Rollers in a pump head drag its silicone tube along. A sprung catch on each side must hold the tube still, and a thumb must be able to lift it.

Datum: the catch's centre line at the height of the rotor's axis; x outward, y up.
- Tube: 11.2 mm across, soft, passing below at y −2.7 and falling outward at 15°. It lies in a fixed vee seat.
- Guide pocket: x ±2.7, 7 mm deep front to back, from y 3, just over the tube, up to 35.
- Window in the pocket's outer side: y 9 to 22. Its ends must stop the catch 3 mm below and 4 mm above its working place.
- The head's outer face at the thumb is at x 4.1.
- Spring: 5 mm across, under the pocket's top; at 17 mm long it gives 12 N, rising to 17 N when lifted.
- Same piece left and right; 6,000 a year.

The catch is a stem in the pocket with a thumb tab outside, joined through the window. Acetal slides in the moulded pocket without grease.

The stem is 5 mm wide and 6.6 mm thick, 0.4 mm less than the pocket each way. Its top is at y 18, which leaves the spring its 17 mm. The neck through the window runs from y 12 to 18, so the window's ends stop it after 3 mm down and 4 mm up. The tab rises outside to y 30 and hooks outward for the thumb.

The foot has a 120° vee that follows the tube's 15° slope and bites 0.4 mm into it. A groove 2 mm wide splits the vee into two teeth of 1.5 mm, so the 12 N presses on narrow edges that grip.

The piece is symmetrical about its mid-plane, where the mould parts, so turning it round serves the other side. A slide forms the notch, and a cored hole from each face thins the neck's root.

The part in FreeCAD (millimetres):

```python
"""Retainer. A stem with a toothed vee for the tube, and a thumb tab outside the head.

x and y run from the rotor's axis, so the catch's centre line is at x = 39; z = 0 is its mid-plane.
"""

import math

import FreeCAD as App
import Part
from FreeCAD import Vector

DRAFT = 0.6
BOTH = (1, -1)
HALF = 44
TUBE_D = 11.2
TRACK_R, WRAP, FLARE_R, EXIT = 26.5, 60, 25, 15  # the tube's path: radius of the track over it, half its arc, radius of its outward bend, slope where it leaves
STEM_X = 39
STEM_W = 5
STEM_T = 6.6
STEM_TOP = 18
NECK_Y = 12
TAB_X = HALF - 0.9
BITE = 0.4


def inset(points, d):
    """The corners of a counter-clockwise outline, with each side moved inward by d."""
    moved = []
    for i, p in enumerate(points):
        before = (p - points[i - 1]).normalize()
        after = (points[(i + 1) % len(points)] - p).normalize()
        n1, n2 = Vector(-before.y, before.x, 0), Vector(-after.y, after.x, 0)
        moved.append(p + (n1 + n2) * (d / (1 + n1.dot(n2))))
    return moved


def prism(outline, z0, z1):
    """An outline at z0, drawn out to z1; it narrows on the way by its draft."""
    small = inset(outline, abs(z1 - z0) * math.tan(math.radians(DRAFT)))
    wires = []
    for points, z in ((outline, z0), (small, z1)):
        corners = [p + Vector(0, 0, z) for p in points]
        wires.append(Part.makePolygon(corners + corners[:1]))
    return Part.makeLoft(wires, True, True)


def pin(x, y, d, z0, z1):
    """A round boss or hole, d across at z0."""
    length = abs(z1 - z0)
    end_r = d / 2 - length * math.tan(math.radians(DRAFT))
    return Part.makeCone(d / 2, end_r, length, Vector(x, y, z0), Vector(0, 0, z1 - z0))


def tube_exit(run=12):
    """The middle of the tube where it leaves on the right, the way downward square to it, and the way along it."""
    turn, slope = math.radians(90 - WRAP), math.radians(-EXIT)
    along = Vector(math.cos(slope), math.sin(slope), 0)
    down = Vector(along.y, -along.x, 0)
    flare = Vector(math.cos(turn), math.sin(turn), 0) * (TRACK_R - TUBE_D / 2 + FLARE_R)
    return flare + down * FLARE_R + along * run, down, along


def retainer_notch():
    """A vee of 120 degrees along the tube, and a groove across it that leaves two teeth."""
    middle, down, along = tube_exit()
    r = (TUBE_D / 2 - BITE) / math.cos(math.radians(30))
    corners = []
    for i in range(6):
        a = math.radians(90 + 60 * i)
        corners.append(middle + Vector(0, 0, r * math.cos(a)) + down * (r * math.sin(a)))
    vee = Part.Face(Part.makePolygon(corners + corners[:1])).extrude(along * -12)
    w, h, t = STEM_W - 3, 9, TUBE_D - 2
    groove = Part.makeBox(w, h, t, Vector(STEM_X - w / 2, -h / 2, -t / 2))
    return vee.fuse(groove)


left, right, tab = STEM_X - STEM_W / 2, STEM_X + STEM_W / 2, TAB_X + 0.3
outline = [Vector(x, y, 0) for x, y in (
    (left, -2), (right, -2), (right, NECK_Y), (tab + 1.5, NECK_Y), (tab + 3, 22), (tab + 6, 25.5),
    (tab + 2, 28), (tab + 1.2, 30), (tab, 30), (tab, STEM_TOP), (left, STEM_TOP))]
halves = [prism(outline, 0, a * STEM_T / 2) for a in BOTH]
retainer = halves[0].fuse(halves[1]).removeSplitter()
for a in BOTH:
    retainer = retainer.cut(pin(right, (NECK_Y + STEM_TOP) / 2, 3, a * STEM_T / 2, a))
retainer = retainer.cut(retainer_notch()).removeSplitter()

result = retainer
Part.show(result)
```
